Five of these are needed a year. The part carries a foot-mounted gearmotor above two steel cross beams of a carriage. The motor drives a shaft below it by a vertical chain.

Datum: midway between the beams, at the height of their tops; x runs from beam to beam, y along the beams from the motor's centre.

- The beams are 76.2 mm wide, with centres at x = ±285 mm.
- The foot has four M8 holes, 90 mm apart in x and 128 mm in y, centred on x = 170.
- The foot's underside is at 96.4 mm. Leave 1.5 mm under it for shims.
- A 9.5 mm bearing plate is welded against the part's front, at y = -86, from x = 130 to the beam.
- Motor and sprocket weigh 14 kg. The chain pulls 660 N down at y = -125.
- Nuts must be reachable from below.

The job is a bridge that is stiff, light and open underneath. One piece of 3 mm S235 folds into a channel, legs down, and welds to the beams. No block has to be machined.

The legs are 94.9 mm tall, which puts the top 1.5 mm under the motor's foot and leaves the shim gap. The channel is 172 mm wide, so its front leg lies at y = -86 and gives the bearing plate a flat to weld to. It is 620 mm long and rests on 63 mm of each beam.

Motor and chain load it with about 800 N, 77 mm from one beam's edge: 800 x 77 x 417 / 494 = 52 N m. The chain pulls in front of the channel, so the front leg takes all of this and a little more, at about 8 MPa. The four 9 mm holes leave room for nuts and a spanner from the open side.

The part in CadQuery (millimetres):

```python
"""Motor base."""

import cadquery as cq

T3 = 3.04
T15 = 1.52
UNDERSIDE = 1870
BEAM_H = 152.4
DECK_TOP = UNDERSIDE + BEAM_H
SHIM_T = 2
BEARER_H = 101.6
MODULE = 2
PINION_TEETH = 30
RACK = 20
RACK_Z = DECK_TOP + BEARER_H + SHIM_T
CROSS_X = 285
CARRIAGE_TOP = 2287
SHAFT_X = 170
SHAFT_Z = RACK_Z + RACK - MODULE + MODULE * PINION_TEETH / 2
CHAIN_PITCH = 12.7
CHAIN_RUN = 22
MOTOR_Z = SHAFT_Z + CHAIN_RUN * CHAIN_PITCH
MOTOR_FOOT = 70
MOTOR_BOLTS = (90, 128)
MOTOR_BASE_W = 172
CLEAR = {3: 3.4, 4: 4.5, 5: 5.5, 6: 6.6, 8: 9, 10: 11, 12: 13.5, 16: 17.5}


def make_motor_base():
    """A channel that stands on both cross beams. The origin is on its top."""
    leg, length = MOTOR_Z - MOTOR_FOOT - T15 - CARRIAGE_TOP, 2 * CROSS_X + 50
    feet = cq.Workplane("XY", origin=(0, 0, -leg))
    inside = (
        feet.box(length, MOTOR_BASE_W - 2 * T3, leg - T3, centered=(True, True, False))
        .edges("|X and >Z")
        .fillet(T3)
    )
    return (
        feet.box(length, MOTOR_BASE_W, leg, centered=(True, True, False))
        .edges("|X and >Z")
        .fillet(2 * T3)
        .cut(inside)
        .faces(">Z")
        .workplane(origin=(SHAFT_X, 0, 0))
        .rect(*MOTOR_BOLTS, forConstruction=True)
        .vertices()
        .hole(CLEAR[8], T3)
    )


result = make_motor_base()
```
